- Roof of a small quadcopter's body, and the deck that its battery is strapped to.
- Datum: x aft, y right, x = 0 midway between the motor rows.
- It lies on six posts, M3 at (-54, ±12.5), (-3.5, ±12.5) and (42, ±10), and on two nose cheeks, M3 at (-91, ±14.5).
- An action camera's base lies on top from x = -95 to -49.5, held by the screws of the cheeks and the front posts.
- The pack, 32 wide, lies from x = -36 to 34 on a pad from x = -29.5 to 38. It presses with 20 N in a hard pull-up.
- Two straps, 10 wide and 1.2 thick, pass round pack and plate at x = -23.5 and 13.5.
- A boot button on the board below, at (-32, 11), must be reached with a pin.
- Room: a tilting camera swings up to x = -99 in front; the tail's socket block starts at x = 46.6.
- Dry weight matters. 4,000 a year, from a shop without carbon laminate.

A flat roof with holes is quickest routed from sheet, here 2 mm phenolic laminate.

The load to check is the pack between the front and middle posts, 50.5 mm apart. Taken at mid-span, 20 N gives 20 x 50.5 / 4 = 252 N mm. The weakest section, at x = -23.5, keeps 17.7 mm of width beside an opening: 252 / 11.8 = 21 MPa, against about 100 for the laminate.

The plate is 36 wide and waisted to 32, the pack's width, where the straps pass, so they run straight down the pack's sides and can't creep out of the waists. The front waist is longer than its strap, which leaves room to shift it.

Six openings on the centreline save weight. Those under the pad and the one under the action camera's base, at x = -72, pass no air; the one at x = -43 stays open. A 3.2 mm hole admits the pin. The front edge stops at x = -95, 4 mm behind the swinging camera.

The part in CadQuery (millimetres):

```python
"""Top plate."""

import cadquery as cq

TOP_T = 2
FRONT_POST, MID_POST, REAR_POST = (-54, 12.5), (-3.5, 12.5), (42, 10)
STACK_X = -28.5
M3_HOLE = 3.2
TAIL_END = 46
CHEEK_Y, CHEEK_T = 12, 5
CHEEK_SCREW_Y = CHEEK_Y + CHEEK_T / 2
CHEEK_TOP_X = -91
BOOT_BUTTON = (-3.5, 11)
BATTERY_SIZE = (70, 32, 30)


def both_halves(half):
    return half + [(x, -y, *r) for x, y, *r in reversed(half)]


def pairs(*places):
    return [(x, side * y) for x, y in places for side in (-1, 1)]


POSTS = pairs(FRONT_POST, MID_POST, REAR_POST)
CHEEK_TOPS = pairs((CHEEK_TOP_X, CHEEK_SCREW_Y))

waist = BATTERY_SIZE[1] / 2  # the straps pass here
# corners (x, y, radius)
half = [(-93, 8, 3), (-95, 11.5, 2), (-95, 18, 2), (-73, 18, 3), (-71, 17.5, 3), (-45, 18, 2), (-42, waist, 2), (-17.5, waist, 2), (-14.5, 18, 2),
        (4.5, 18, 2), (7.5, waist, 2), (19.5, waist, 2), (22.5, 18, 2), (37, 18, 3), (TAIL_END, 13.5, 2)]
corners = both_halves(half)
plate = cq.Workplane("XY").polyline([c[:2] for c in corners]).close().extrude(TOP_T)
for radius in (3, 2):
    places = [(x, y) for x, y, r in corners if r == radius]
    plate = (
        plate.edges("|Z")
        .filter(lambda e: (round(e.Center().x, 3), round(e.Center().y, 3)) in places)
        .fillet(radius)
    )

# openings that save weight; only the one at x = -43 passes air
opening = (
    cq.Workplane("XY")
    .polyline(both_halves([(-5.5, 4), (0, 7.5), (5.5, 4)]))
    .close()
    .extrude(TOP_T)
    .edges("|Z")
    .fillet(2)
)
for x in (-72, -43, -23.5, -3.5, 13.5, 30):
    plate = plate.cut(opening.translate((x, 0, 0)))

boot_pin = (STACK_X + BOOT_BUTTON[0], BOOT_BUTTON[1])  # a pin reaches the boot button
holes = (
    cq.Workplane("XY")
    .pushPoints([*POSTS, *CHEEK_TOPS, boot_pin])
    .circle(M3_HOLE / 2)
    .extrude(TOP_T)
)

result = plate.cut(holes)
```
